A motor sold by tender must carry its ratings and serial number where a fitter can read them.

- It lies on the motor's cylindrical body, 165 mm across.
- Four grooved pins hold it: 2 mm shank, 3.5 mm head. They sit 29° to each side of the plate's middle, and 25 mm above and below it.
- Two bolts run along the body, 45° to each side of the middle, 3.8 mm off its surface. Plate and pin heads must stay clear of them.
- The body under the plate is ribbed, with flat strips only at the pins.
- Surface near 95 °C, indoor dust and splashes.
- 400 a year.

The plate spans ribs between its pins, so it must keep its own curve. Aluminium 5052-H32, 0.8 mm thick, rolls easily to the 165 mm body and doesn't rust.

It is 56 mm high, which puts the edges 3 mm beyond the pins' centres. Round the body it covers 62.6°, about 90 mm, and stops well short of the bolts at 45°. The 1.2 mm pin heads end 2 mm above the body, under the bolts' 3.8 mm.

Holes of 2.3 mm leave the 2 mm pins some play for drilling errors in the body, and the 3.5 mm heads still cover them. The corners are rounded to 3 mm. The outline and holes are laser-cut flat, since 400 a year don't need a die; then the plate is rolled, tumbled and painted.

A blank plate would tell a fitter nothing. So once it is painted, the ratings (10 N m at 2,400 rpm, 10 A, 310 V bus) and its motor's serial number are laser-engraved through the paint to bare metal, in characters 3 mm high. The plate's middle stands 12 mm above its ends, so it is turned under the beam to keep its curve in focus.

The part in FreeCAD (millimetres):

```python
"""Nameplate."""

import math
import FreeCAD as App
import Part
from FreeCAD import Vector

STATOR_D = 165
PLATE_H = 56
PLATE_T = 0.8
PLATE_CORNER = 3
PLATE_ARC = 62.6
PLATE_PIN_ANGLE, PLATE_PIN_INSET, PLATE_HOLE = 29, 3, 2.3


def polar(r, angle):
    return r * math.cos(math.radians(angle)), r * math.sin(math.radians(angle))


PLATE_PIN_RISE = PLATE_H / 2 - PLATE_PIN_INSET

r_in, r_out = STATOR_D / 2, STATOR_D / 2 + PLATE_T
profile = Part.Face(Part.makePolygon([
    Vector(r_in, 0, -PLATE_H / 2),
    Vector(r_out, 0, -PLATE_H / 2),
    Vector(r_out, 0, PLATE_H / 2),
    Vector(r_in, 0, PLATE_H / 2),
    Vector(r_in, 0, -PLATE_H / 2),
]))
profile.rotate(Vector(0, 0, 0), Vector(0, 0, 1), -PLATE_ARC / 2)
plate = profile.revolve(Vector(0, 0, 0), Vector(0, 0, 1), PLATE_ARC)
plate = plate.makeFillet(PLATE_CORNER, sorted(plate.Edges, key=lambda e: e.Length)[:4])

holes = [
    Part.makeCylinder(
        PLATE_HOLE / 2,
        4 * PLATE_T,
        Vector(*polar(STATOR_D / 2 - 2 * PLATE_T, a * PLATE_PIN_ANGLE), z * PLATE_PIN_RISE),
        Vector(*polar(1, a * PLATE_PIN_ANGLE), 0),
    )
    for a in (-1, 1) for z in (-1, 1)
]
plate = plate.cut(holes)

# Once painted, it is laser-engraved with the ratings and its motor's serial number
result = plate
Part.show(result)
```
